A racing quadcopter tips on landing and scrapes the ends of its arms. This guard protects the rear left and front right ends; 400 are needed a year.

What it fits, measured from the motor axis:

- An aluminium pad 5 mm thick, its upper edge chamfered by 0.3 mm, with four lobes at right angles that reach 16 mm. The three open valleys between them have a 6.4 mm radius and come in to 8.5 mm.
- The arm leaves through the fourth valley, 40 degrees from the craft's crosswise axis, about 7.5 mm wide.
- Four screw heads under the pad, 5.7 mm across and 1.65 mm high, on a 16 mm circle, and a central screw that a key must reach.
- The motor's base on top, which comes out to 6.7 mm in the valleys. The rotor turns 7.2 mm above the pad.

The guard must go on and come off with the motor in place, and keep the screw heads off the ground. The craft weighs up to 610 g with its battery.

With the motor staying on, the guard has to come from below and hold itself. I make it a cup of sintered PA12 that snaps over the pad.

The floor is 2 mm thick, so the 1.65 mm screw heads stay 0.35 mm off the ground, and 6.2 mm holes let them through. A wall 1.55 mm thick follows the lobes with 0.15 mm of play.

In each open valley stands a finger, 1 mm thick, that hooks 0.6 mm over the pad's upper edge, outside the motor's base. The edge's chamfer takes 0.3 mm of that, and the other 0.3 mm lies over the flat. It bends over 6.4 mm; as a flat strip it strains 1.5 x 1 x 0.6 / 6.4² = 2.2%, which PA12 bears. A 25 degree ramp pushes it aside on the way in, and a thin blade on the way out. The part is printed on edge, so that the layers run along the fingers and don't split across them.

Bows from lobe to lobe shield the fingers from outside.

The hooks clear the pad's top by 0.3 mm, because sintering spreads by about 0.2 mm either way. With only 0.05 mm, a hook could come out 0.15 mm under the pad's top and stop on the chamfer, where only the finger's spring holds it, and a hard pull slides it down the slope and off. With 0.3 mm the lowest hook still has 0.1 mm to spare. The loosest guard hangs 0.5 mm low in flight, until the ground presses it up against the pad.

CAD program (CadQuery, mm):

```python
"""Bumper A. For the rear left and front right arms."""

import math
import cadquery as cq

PLATE_T = 5
SOLE = 2  # the bumpers' floor, on which the plate lies
DECK = SOLE + PLATE_T
ARM_ANGLE = 40
ARM_HALF, ARM_TAPER = 3.3, 0.022  # half the arm's width at the motor's axis, and its growth toward the root
LOBE_APEX, LOBE_R = 26.3, 3.3  # where a lobe's flanks would meet, and its tip
LOBE_VALLEY, VALLEY_R = 5.25, 6.4
HEEL = (17.4, 2.2)  # corner of the two lobes beside the arm
NECK, NECK_R = 14.5, (5, 8)  # where the arm leaves the pad
BUMPER_WALL, BUMPER_PLAY, BUMPER_CUFF = 1.7, 0.15, 20.7
FINGER_T, FINGER_ANGLE, FINGER_ROOT, SLIT_ANGLE, TRENCH_R = 1, 36, 0.9, 6, (4.4, 6.9)
BARB, BARB_RAMP, BARB_PLAY, BARB_LAND = 0.6, 25, 0.3, 0.15  # with this play a hook sintered 0.2 too low still closes over the pad
BUMPER_FOOT, BUMPER_LIP_R = (1.3, 1.9), 0.6
BOW, BOW_ROOM = [(14.6, 0), (15.9, 3), (15, 5.9)], 13.2  # radius and height of a bow's outside, and the radius behind it
HEAD_HOLE = 6.2  # motor screws and shaft screw come out through the floor
BASE_PCD = 16


def polar(r, angle):
    return r * math.cos(math.radians(angle)), r * math.sin(math.radians(angle))


def outline(corners):
    """A closed wire through corners (x, y, radius)."""
    points = [cq.Vector(x, y) for x, y, _ in corners]
    arcs = []
    for k, (p, (_, _, r)) in enumerate(zip(points, corners)):
        a, b = (points[k - 1] - p).normalized(), (points[(k + 1) % len(points)] - p).normalized()
        half = a.getAngle(b) / 2
        arcs.append((p + a * (r / math.tan(half)), p + (a + b).normalized() * (r / math.sin(half) - r), p + b * (r / math.tan(half))))
    wire = cq.Workplane("XY").moveTo(arcs[-1][2].x, arcs[-1][2].y)
    for start, middle, end in arcs:
        wire = wire.lineTo(start.x, start.y).threePointArc((middle.x, middle.y), (end.x, end.y))
    return wire.close()


def arm_edge(along, side):
    """A point on the rear left arm's edge, from the motor's axis; side 1 faces the tail, -1 the flank."""
    (x, y), (u, v) = polar(-along, ARM_ANGLE), polar(side * (ARM_HALF + ARM_TAPER * along), ARM_ANGLE + 90)
    return x + u, y + v


PAD = [(*arm_edge(NECK, -1), NECK_R[1]), (HEEL[1], -HEEL[0], LOBE_R), (LOBE_VALLEY, -LOBE_VALLEY, VALLEY_R), (LOBE_APEX, 0, LOBE_R), (LOBE_VALLEY, LOBE_VALLEY, VALLEY_R),
       (0, LOBE_APEX, LOBE_R), (-LOBE_VALLEY, LOBE_VALLEY, VALLEY_R), (-HEEL[0], HEEL[1], LOBE_R), (*arm_edge(NECK, 1), NECK_R[0])]


def pad_outline(grow):
    """The rear left motor pad about its own axis, with a stub of arm."""
    stub = 2 * BUMPER_CUFF
    return outline([(*arm_edge(stub, -1), 2), *PAD, (*arm_edge(stub, 1), 2)]).offset2D(grow)


def revolved(profile, start, angle):
    """An XZ profile turned about the Z axis, from the start angle on."""
    return profile.revolve(angle, (0, 0), (0, 1)).rotate((0, 0, 0), (0, 0, 1), start)


valley = math.sqrt(2) * LOBE_VALLEY + VALLEY_R / math.cos(math.pi / 4 - math.atan2(LOBE_VALLEY, LOBE_APEX - LOBE_VALLEY))  # to the centre of its curve
face, tip, catch = VALLEY_R - BUMPER_PLAY, VALLEY_R + BARB, DECK + BARB_PLAY
top = catch + BARB_LAND + (tip - face) / math.tan(math.radians(BARB_RAMP))

finger = revolved(
    cq.Workplane("XZ")
    .polyline([(face - FINGER_T, FINGER_ROOT), (face, FINGER_ROOT), (face, catch), (tip, catch), (tip, catch + BARB_LAND), (face, top), (face - FINGER_T / 2, top),
               (face - FINGER_T, top - FINGER_T / 2)])
    .close(),
    180 - FINGER_ANGLE / 2,
    FINGER_ANGLE,
)

trench_angle = FINGER_ANGLE + 2 * SLIT_ANGLE
trench = revolved(
    cq.Workplane("XZ")
    .polyline([(TRENCH_R[0], FINGER_ROOT), (TRENCH_R[1], FINGER_ROOT), (TRENCH_R[1], FINGER_ROOT + DECK), (TRENCH_R[0], FINGER_ROOT + DECK)])
    .close(),
    180 - trench_angle / 2,
    trench_angle,
)

# three bows spring from lobe to lobe
bows = revolved(
    cq.Workplane("XZ")
    .moveTo(*BOW[0])
    .threePointArc(BOW[1], BOW[2])
    .lineTo(BOW_ROOM, BOW[2][1])
    .lineTo(BOW_ROOM, SOLE)
    .lineTo(VALLEY_R, SOLE)
    .lineTo(VALLEY_R, 0)
    .close(),
    -90,
    270,
)

# everything beyond the cuff's end
beyond = (
    cq.Workplane(cq.Plane(origin=(*polar(-BUMPER_CUFF, ARM_ANGLE), 0), xDir=(0, 0, 1), normal=(*polar(1, ARM_ANGLE), 0)))
    .rect(2 * BUMPER_CUFF, 2 * BUMPER_CUFF)
    .extrude(-2 * BUMPER_CUFF)
)

valleys = cq.Workplane("XY").polarArray(valley, -45, 180, 3)
holes = (
    cq.Workplane("XY")
    .pushPoints([(0, 0), *[polar(BASE_PCD / 2, 90 * k) for k in range(4)]])
    .circle(HEAD_HOLE / 2)
    .extrude(2 * DECK)
)

bumper = (
    pad_outline(BUMPER_WALL)
    .extrude(DECK)
    .edges("<Z")
    .chamfer(BUMPER_FOOT[1], BUMPER_FOOT[0])  # up the wall, then across the floor
    .edges(">Z")
    .fillet(BUMPER_LIP_R)
    .union(bows)
    .cut(pad_outline(BUMPER_PLAY).extrude(PLATE_T).translate((0, 0, SOLE)))
    .cut(beyond)
    .cut(valleys.eachpoint(lambda loc: trench.val().moved(loc)))
    .union(valleys.eachpoint(lambda loc: finger.val().moved(loc)))
    .cut(holes)
)

result = bumper
```
